- Holds a humanoid's hip pitch drive and knee drive rigidly to each other.
- Datum: hip pitch axis, in the leg's middle plane; x forward, y up, in mm.
- Both drives have flat mounting faces 16 either side of the middle plane, with M2 threads. The long outer edges of these faces are chamfered 0.6.
- Hip drive: body x −16 to 16, y −38.5 to 11.5. Threads at (±13.5, −22.5) and (±8, −36).
- Knee drive: axis at (−26, −67), body x −37.5 to 12.5, y −83 to −51. Threads at (−11.5, −53.5), (4.5, −53.5), (10, −59) and (10, −75).
- Each mounting face has a middle raised by 3, 20.4 wide, ending 32.5 from the drive's axis toward its tail. Keep off it.
- Near both axes, other links' cheeks turn 20 or more from the middle plane; screw heads included, stay inside that.
- The lead from the hip drive to the knee drive, three 1.3 wires with a plug 9 × 4.4 in section, comes in from the front between the drives and leaves on the leg's outer side. One piece fits either leg.
- Stall torque 1.8 N·m at either axis.
- Dry rooms, falls. 1,000 a year.

Two drives at right angles have to act as one piece, and both offer threads on both faces. So I use a channel: two cheeks 32.2 mm apart that slip over the 32 mm of the drives, joined by a web in front. It is 1.5 mm 5052-H32, cut by laser and folded in two bends.

Each drive gets eight screws, four per cheek. With the knee stalled at 1.8 N·m, the furthest screw of its group carries about 24 N, or 8 MPa on the sheet, so 1.5 mm is ample.

The cheeks are cut back 0.5 mm from the ends of the raised middles and lie flat on the faces beside them. With a 1.6 mm screw head they reach 19.2 mm from the middle plane, inside the 20 mm where other links turn. The web is 34 mm high, bridges the gap between the two drives and stands 0.5 mm ahead of the hip drive's flank. There the drive's chamfered edges clear the inner radius of the bends. The lead goes in through the web's lower window, 5.4 mm high, and out through the outer cheek's, 7 mm high; both pass its plug.

The part in build123d (millimetres):

```python
"""Thigh."""

from build123d import *

T = 1.5
BEND_R = T  # every inner radius is one thickness
M2_CLEAR = 2.2
SPARE = 1.8  # holes for the owner's accessories
CORNER = 2.0
CUT = Mode.SUBTRACT
FLANGE = 16
CROWN_TAIL = 32.5
ROW, STATIONS = 13.5, (6.5, 14.5, 22.5, 30.5)  # M2 nuts along each side
END_X, END_Y = 8, 36  # M2 nuts across the tail
SPAN = FLANGE + 0.1  # half the inner width of a frame that slips over a servo's flanges
EAR_IN = 10.5
HUG = 16.5
THIGH_L, THIGH_BACK = 67, 26  # the knee from the hip, along and across the hip servo
THIGH_WEB = (-65.5, -31.5)
THIGH_SCREWS = [(-ROW, -STATIONS[2]), (ROW, -STATIONS[2]), (-END_X, -END_Y), (END_X, -END_Y),
                *[(s - THIGH_BACK, ROW - THIGH_L) for s in STATIONS[1::2]],
                *[(END_Y - THIGH_BACK, v - THIGH_L) for v in (-END_X, END_X)]]


def outline(*corners, mode=Mode.ADD):
    """A polygon in the open sketch; a corner (x, y, r) is rounded."""
    face = Face(Wire.make_polygon([c[:2] for c in corners]))
    for x, y, r in (c for c in corners if len(c) == 3):
        face = face.fillet_2d(r, [face.vertices().sort_by_distance((x, y, 0))[0]])
    add(face, mode=mode)


def flipped(corners, side):
    return [(side * c[0], *c[1:]) for c in corners]


def symmetric(*corners):
    """The right half of an outline, and its mirror image."""
    return [*corners, *flipped(corners, -1)[::-1]]


def paired(*places):
    return [(s * x, y) for x, y in places for s in (-1, 1)]


def holes(d, places):
    with Locations(*places):
        Circle(d / 2, mode=CUT)


def windows(length, width, places, r=0.8, turn=0):
    with Locations(*places):
        RectangleRounded(length, width, r, rotation=turn, mode=CUT)


def fold(plane, start, end, angle=90, t=T):
    """Bends the panel on plane up along an edge (metal to its left); gives the flange's plane, y away from the bend."""
    a, b, up = plane.from_local_coords(start), plane.from_local_coords(end), plane.z_dir
    along = (b - a).normalized()
    axis = Axis(a + up * 2 * t, -along) if angle > 0 else Axis(a - up * t, along)
    revolve(Face(Wire.make_polygon([a, b, b + up * t, a + up * t])), axis, abs(angle))
    root = a - along * (a - plane.origin).dot(along)
    return Plane(axis.position + (root - axis.position).rotate(Axis((0, 0, 0), axis.direction), abs(angle)),
                 x_dir=-along, z_dir=up.rotate(Axis((0, 0, 0), axis.direction), abs(angle)))


def web(x, t=T):
    """The plane of a channel's web, whose inner face lies at x; the sketch's x runs along z."""
    return Plane((x + t, 0, 0), x_dir=(0, 0, 1), z_dir=(-1, 0, 0))


def cheeks(half, t=T):
    return Plane.XY.offset(half), Plane.XY.offset(-half - t)


def both_bends(plane, half, span, angle=90, t=T):
    """Bends both long edges of a web; gives the planes of the flanges at -half and +half."""
    return fold(plane, (-half, span[1]), (-half, span[0]), angle, t), fold(plane, (half, span[0]), (half, span[1]), angle, t)


def strip(half, span):
    outline(*symmetric((half, span[0]), (half, span[1])))


edge, middle = HUG - BEND_R, sum(THIGH_WEB) / 2
top, seat = -18.5, -CROWN_TAIL - 0.5
knee_side, knee_tail, toe = EAR_IN - THIGH_L, CROWN_TAIL + 0.5 - THIGH_BACK, -79
with BuildPart() as thigh:
    with BuildSketch(web(HUG)):
        strip(SPAN - BEND_R, THIGH_WEB)
        windows(18, 5.4, [(0, middle - 6), (0, middle + 6)])
        holes(SPARE, paired((11.6, middle - 13), (11.6, middle + 13)))
    with BuildSketch(*cheeks(SPAN)):
        outline((edge, THIGH_WEB[0]), (edge, THIGH_WEB[1]), (edge - 1, THIGH_WEB[1]), (edge - 1, THIGH_WEB[1] + T, 0.7),
                (HUG, THIGH_WEB[1] + 3, 1), (HUG, top, CORNER), (EAR_IN, top, CORNER), (EAR_IN, seat, 0.8),
                (-EAR_IN, seat, 0.8), (-EAR_IN, top, CORNER), (-HUG, top, CORNER), (-HUG, knee_side, 3),
                (knee_tail, knee_side, 0.8), (knee_tail, toe, CORNER), (edge - 1.5, toe, CORNER))
        windows(20, 7, [(-1, -45)], r=2)
        holes(M2_CLEAR, THIGH_SCREWS)
    extrude(amount=T)
    both_bends(web(HUG), SPAN - BEND_R, THIGH_WEB)

result = thigh.part
```
